- Touches one end of an AAA cell in an open battery bay; the same piece serves plus and minus.
- The bay's end walls are 48.5 mm apart, and cells are 43.5 to 44.5 mm long. The two cells lie 12 mm apart.
- Seat: a slot 8 mm wide and 4 mm deep, its back 0.3 mm from the end wall. Two ribs press the strip against that back; they leave 0.24 mm at the mouth and 0.16 mm at the floor. The cell's axis is 12.5 mm above the slot's floor.
- A 3.4 mm wide opening goes through that 1.3 mm floor; a wire, 1 mm over its insulation, or a fuse lead is soldered below. The rear minus contact takes two such wires.
- At least 3 N on the shortest cell; 0.35 A.
- Cells are pressed in from above by children, many times.
- 80,000 a year.

A leaf bent from one strip can be seat, spring and solder tag together. Hard spring steel, 0.25 mm thick and nickel plated, is stamped in a progressive die.

The blade is 5 mm wide and 9 mm long and leans 17.5° into the bay, so a facing pair stands 42.2 mm apart when free. Each blade gives way by 0.65 to 1.15 mm. At about 5.5 N/mm that is 3.6 to 6.3 N. The root then sees 6 × 6.3 × 9 / (5 × 0.25²) = 1,090 MPa, which is why the steel must be hard.

The tip leans back 33° from upright to lead the cell in from above. The 8 mm shank fills the slot, and 0.25 mm barbs on both edges hold it there. The 3 mm tag passes through the floor and stands 3.1 mm below it, with a 1.2 mm eye, which has room for two bare cores of 0.5 mm.

CAD program (build123d, mm):

```python
"""Cell contact. Its back lies on x = 0 and the shank stands on z = 0; the blade leans toward +x."""

import math
from build123d import *

SEAT_DEPTH = 4
CONTACT_T, CONTACT_R, CONTACT_CORNER = 0.25, 1, 0.4  # strip, bend radius, corners of the blank
SHANK_W, BLADE_W, TAG_W, TAG_L, TAG_EYE = 8, 5, 3, 4.4, 1.2
BLADE_L, BLADE_ANGLE, TIP_L, TIP_ANGLE = 9, 17.5, 2.6, 33  # 42.2 between the free blades: 3.6 N on a cell of 43.5, 6.3 N on one of 44.5; the tips lead it in
BLADE_ROOT = 0.6  # flat above the shank
BARB_H, BARB_Z = 0.25, (1.2, 2.8)  # on both edges of the shank; they bite into the seat


def polar(radius, angle):
    return radius * math.cos(math.radians(angle)), radius * math.sin(math.radians(angle))


root = SEAT_DEPTH + BLADE_ROOT
rise, tip = polar(BLADE_L, 90 - BLADE_ANGLE), polar(TIP_L, 90 + TIP_ANGLE)
middle = CONTACT_T / 2
with BuildPart() as leaf:
    with BuildSketch(Plane.YZ):
        Rectangle(SHANK_W, SEAT_DEPTH, align=(Align.CENTER, Align.MIN))
        Rectangle(TAG_W, TAG_L, align=(Align.CENTER, Align.MAX))
        with Locations((0, TAG_W / 2 - TAG_L)):
            Circle(TAG_EYE / 2, mode=Mode.SUBTRACT)
        Polygon((SHANK_W / 2, BARB_Z[0]), (SHANK_W / 2 + BARB_H, BARB_Z[1]), (-SHANK_W / 2 - BARB_H, BARB_Z[1]), (-SHANK_W / 2, BARB_Z[0]), align=None)
    extrude(amount=CONTACT_T)
    with BuildLine(Plane.XZ) as spine:
        FilletPolyline((middle, SEAT_DEPTH), (middle, root), (middle + rise[0], root + rise[1]), (middle + rise[0] + tip[0], root + rise[1] + tip[1]), radius=CONTACT_R + middle)
    with BuildSketch(Plane.XY.offset(SEAT_DEPTH)):
        with Locations((middle, 0)):
            Rectangle(CONTACT_T, BLADE_W)
    sweep(path=spine.wire())
    across = [edge for edge in leaf.edges().filter_by(GeomType.LINE) if abs(edge.length - CONTACT_T) < 0.01]
    fillet([edge for edge in across if not 0 <= round(edge.center().Z, 2) < root + rise[1] + tip[1] / 2], CONTACT_CORNER)

result = leaf.part
```
